One motor raises both ends of a lifting table, and this shaft carries its turning from a bevel gearbox to the far screw jack. The two shaft ends that it joins are 20 mm in diameter, lie on one line and face each other 208 mm apart; at each end sits a keyed coupling, 44 mm long, with a 20 mm bore for a 6 × 6 × 14 key and a limit of 20 N m, and a 4 mm gap is wanted between neighbouring shaft ends. It turns at 600 rpm with about 8 N m in a dry, enclosed bay, and 40 are made a year.

The couplings settle most of it: 20 mm nominal diameter, and 208 less two gaps of 4, so 200 long. I face it from drawn C45 bar and grind it to 19.96, so the couplings slide on by hand during alignment.

Strength doesn't decide the diameter. Under a keyway 16.5 mm of steel are left, and even at the couplings' limit of 20 N m that gives only 23 MPa in shear. A thinner shaft would just need shoulders or special bores.

Each keyway is 6 wide and 14 long and begins 4 mm from the end. It stays inside the 20 mm that the coupling covers, and its closed ends keep the key from wandering. Both keyways lie on the same side, so they are milled in one clamping. The ends have 1 mm chamfers, and oil is enough protection here.

The part in CadQuery (millimetres):

```python
"""Link shaft."""

import cadquery as cq

GROUND = 0.04
LINK_KEY = (6, 6, 14, 3.5)
JACK_Y = 268
WORM_HALF = 94
LINK_D = 20
BEVEL_HALF = 68
SHAFT_GAP = 4
WORM_END = JACK_Y - WORM_HALF
BEVEL_Y = BEVEL_HALF + SHAFT_GAP - WORM_END  # the gearbox's middle, measured like JACK_Y from the table's middle; it stands close to the near jack
LINK_L = WORM_END - BEVEL_Y - BEVEL_HALF - 2 * SHAFT_GAP


def key_seat(key, shaft_d, at):
    """The plane of a keyway's floor, on the +y side of a shaft along z."""
    return cq.Plane(origin=(0, shaft_d / 2 - key[3], at), xDir=(0, 0, 1), normal=(0, 1, 0))


LINK_KEY_AT = (LINK_L - LINK_KEY[2]) / 2 - 4

shaft = (
    cq.Workplane("XY")
    .circle((LINK_D - GROUND) / 2)
    .extrude(LINK_L / 2, both=True)
    .edges("%CIRCLE")
    .chamfer(1)
)
for at in (-LINK_KEY_AT, LINK_KEY_AT):
    keyway = (
        cq.Workplane(key_seat(LINK_KEY, LINK_D, at))
        .slot2D(LINK_KEY[2], LINK_KEY[0])
        .extrude(LINK_KEY[1])
    )
    shaft = shaft.cut(keyway)

result = shaft
```
